We need a mount for two small cameras behind a clear pane in the nose of a mine vehicle. Five a year.

Datum: the outer face of the 4 mm body sheet, at the middle of its 58 x 28 mm opening (corner radius 4). Six M4 threads surround the opening, at x = -34, 0 and 34 and y = ±19. Screws through the pane clamp the whole stack. A rubber gasket, 0.8 mm when pressed, lies on each side of your part, and the pane on the outer one.

Each camera is 22 x 22 x 20 mm, with a 14 mm lens that ends 30 mm from its back. In the back it has an M3 thread, 6 mm above its middle. The leads leave 5 mm below the middle; one camera has two, 8 mm apart.

The cameras weigh under 20 g each. You have 50 mm behind the sheet's outer face. Expect damp and shaking.

Two square pockets and a clamping flange in one piece suit printing in nylon powder: there is no tool to pay for and no draft to allow. PA12 is ample for 20 g cameras.

The flange is 80 x 52 and 2 mm thick, with six 4.5 mm holes, and gives both gaskets a full face. Behind it a 57 x 27 mm tub passes through the opening with 0.5 mm to spare all round.

The pockets are 22.6 mm square, 0.3 mm clear of each camera side, and 26 mm apart. That leaves 3.4 mm between them and 2.2 mm above and below. They are 30 mm deep from the flange's back, so the lenses end level with that face, 2.8 mm behind the pane, and can't touch it.

Each 3 mm floor has a 3.4 mm hole for the camera's screw. A 16 x 8 mm slot below it lets out either one lead or two.

The part in build123d (millimetres):

```python
"""Camera holder. A tub behind the pane for the driving camera and the HD camera. z = 0 is the back of its flange, 0.8 mm outside the sheet's outer face; +z points out to the pane"""

from build123d import *

LOW = (Align.CENTER, Align.CENTER, Align.MIN)
CLEAR = {2.5: 2.9, 3: 3.4, 4: 4.5, 5: 5.5, 6: 6.6, 8: 9}  # clearance holes, ISO 273
PANEL = (80, 52)
PANEL_R = 4
PANEL_SCREWS = (34, 19)
PANEL_OPENING = (58, 28)
PANEL_PITCH = 108
HOLDER_FLANGE, HOLDER_DEEP, CAMERA, CAMERA_PITCH = 2, 30, (22, 20), 26
CAMERA_LEAD_Y = -5
CAMERA_LEAD_SLOT = (16, 8)


def corners_of(width, height):
    return [(x * width / 2, y * height / 2) for y in (-1, 1) for x in (-1, 1)]


def six_of(across, up):
    return [(x * across, y * up) for y in (-1, 1) for x in (-1, 0, 1)]


PANEL_HOLES = six_of(*PANEL_SCREWS)
LONG_HOLES = corners_of(2 * PANEL_SCREWS[0] + PANEL_PITCH, 2 * PANEL_SCREWS[1])


def panel_blank(long=False):
    with BuildSketch() as blank:
        RectangleRounded(PANEL[0] + long * PANEL_PITCH, PANEL[1], PANEL_R)
        with Locations(*(LONG_HOLES if long else PANEL_HOLES)):
            Circle(CLEAR[4] / 2, mode=Mode.SUBTRACT)
    return blank.sketch


w, h = PANEL_OPENING[0] - 1, PANEL_OPENING[1] - 1
with BuildPart() as holder:
    extrude(panel_blank(), HOLDER_FLANGE)
    with BuildSketch():
        RectangleRounded(w, h, PANEL_R)
    extrude(amount=-HOLDER_DEEP - 3)
    with Locations((0, 0, -HOLDER_DEEP)):
        with GridLocations(CAMERA_PITCH, 0, 2, 1):
            Box(CAMERA[0] + 0.6, CAMERA[0] + 0.6, HOLDER_DEEP + HOLDER_FLANGE, align=LOW, mode=Mode.SUBTRACT)
            with Locations((0, 6)):
                Hole(CLEAR[3] / 2, 3)
    with BuildSketch(Plane.XY.offset(-HOLDER_DEEP)):
        with Locations((0, CAMERA_LEAD_Y)):
            with GridLocations(CAMERA_PITCH, 0, 2, 1):
                SlotOverall(*CAMERA_LEAD_SLOT)
    extrude(amount=-3, mode=Mode.SUBTRACT)

result = holder.part
```
